When our pool robot is lifted out, water must leave through ports in its floor; while it cleans, the same ports must stay shut. Design the flap for one port.

Datum: the port's centre, on the floor's flat underside. The port is two windows, each 16.5 × 17 mm, with a 3 mm bar between them. The floor is 2.8 mm thick. Two 3.1 mm holes lie 14.5 mm toward the robot's middle, 12 mm to each side. Inside, a mesh covers the port out to 11.5 mm from the centre on the holes' side.

Room underneath: a brush channel begins 19.6 mm from the centre beyond the holes, a wheel well 24 mm to one side, and the flat ends 13 mm out on the far side. The pool floor is 11 mm below.

Suction is 0.003 MPa. The flap must open by itself to about 60°. Chlorinated water, sun. 200,000 a year.

The flap has to seal under light suction and open under little more than the water's own weight, so it should be soft and need no hinge. I press it in silicone as one piece with its fixings.

The leaf is 42 × 30 mm and 1.2 mm thick. It overlaps the windows by 3 mm at the sides and the free end. Suction pulls it up with 0.003 × 2 × 16.5 × 17 = 1.7 N, and the port's middle bar supports it. When lifted, 20 mm of water above it still pushes with about 0.1 N, and the leaf bends just past its studs.

Two 3 mm studs hold it and keep it from turning. Their ends start at 2 mm, so they find the 3.1 mm holes, and widen to a 4.2 mm barb that is pulled through and sits on the 2.8 mm floor. The cone alone would jam in the hole after 1.25 mm, with its end 1.55 mm short of the floor's inner face and nothing to grip. So each stud has a tail 2 mm thick and 12 mm long on its end. About 10 mm of it stands out inside before the cone jams; it is pulled from there, and cut off once the barb is through. The barbs are soft enough to strip out of the mould.

CAD program (build123d, mm):

```python
"""Drain flap. Sucked shut against the underside of the robot's floor (the tray); falls open when the robot is lifted out.
The port's centre, on that underside, is at x = 0, y = 122, z = 11; z points up, and the robot's middle lies toward -y."""

from build123d import *

DRAFT = 1
TRAY_Z, TRAY_WALL = 11, 2.8
LEAF_T = 1.2
DRAIN_Y = 122
DRAIN_W = 36
DRAIN_L = 17
DRAIN_STUD = (12, 107.5)
STUD_D = 3
TAIL_L = 12  # cut off once the barb is through


def drawn(face, z0, z1, draft=DRAFT, on=Plane.XY):
    """A flat outline drawn out from z0 to z1, and narrowing on the way."""
    face = Pos(Z=z0) * face.faces()[0]
    if face.normal_at().Z * (z1 - z0) < 0:
        face = -face
    way = Vector(0, 0, z1 - z0)
    return on.location * (Solid.extrude_taper(face, way, draft) if draft else Solid.extrude(face, way))


def pad(x, y, z0, z1, w, l, r=0.0, draft=DRAFT, turn=0, on=Plane.XY):
    """A block, rib or pocket, w by l at z0, with corners of radius r; oblong if r is half its width."""
    with BuildSketch() as sketch:
        with Locations((x, y)):
            if r >= min(w, l) / 2:
                SlotOverall(max(w, l), min(w, l), rotation=turn + 90 * (l > w))
            elif r:
                RectangleRounded(w, l, r, rotation=turn)
            else:
                Rectangle(w, l, rotation=turn)
    return drawn(sketch.sketch, z0, z1, draft, on)


def turned(profile):
    """A solid revolved about z from its (r, z) corners."""
    return Solid.revolve(Face(Wire.make_polygon([(r, 0, z) for r, z in profile])), 360, Axis.Z)


def stud(grip):
    """A rubber stud that is pulled through a wall so thick by the tail on its end; it stands on z = 0."""
    r = STUD_D / 2
    return turned([(0, 0), (r, 0), (r, grip), (r + 0.6, grip), (r + 0.6, grip + 0.5), (r - 0.5, grip + 3), (r - 0.5, grip + 3 + TAIL_L), (0, grip + 3 + TAIL_L)])


root, tip = DRAIN_STUD[1] - 4, DRAIN_Y + DRAIN_L / 2 + 3
with BuildPart() as flap:
    add(pad(0, (root + tip) / 2, TRAY_Z - LEAF_T, TRAY_Z, DRAIN_W + 6, tip - root, 4, 0))
    with Locations([(x, DRAIN_STUD[1], TRAY_Z) for x in (-DRAIN_STUD[0], DRAIN_STUD[0])]):
        add(stud(TRAY_WALL))

result = flap.part
```
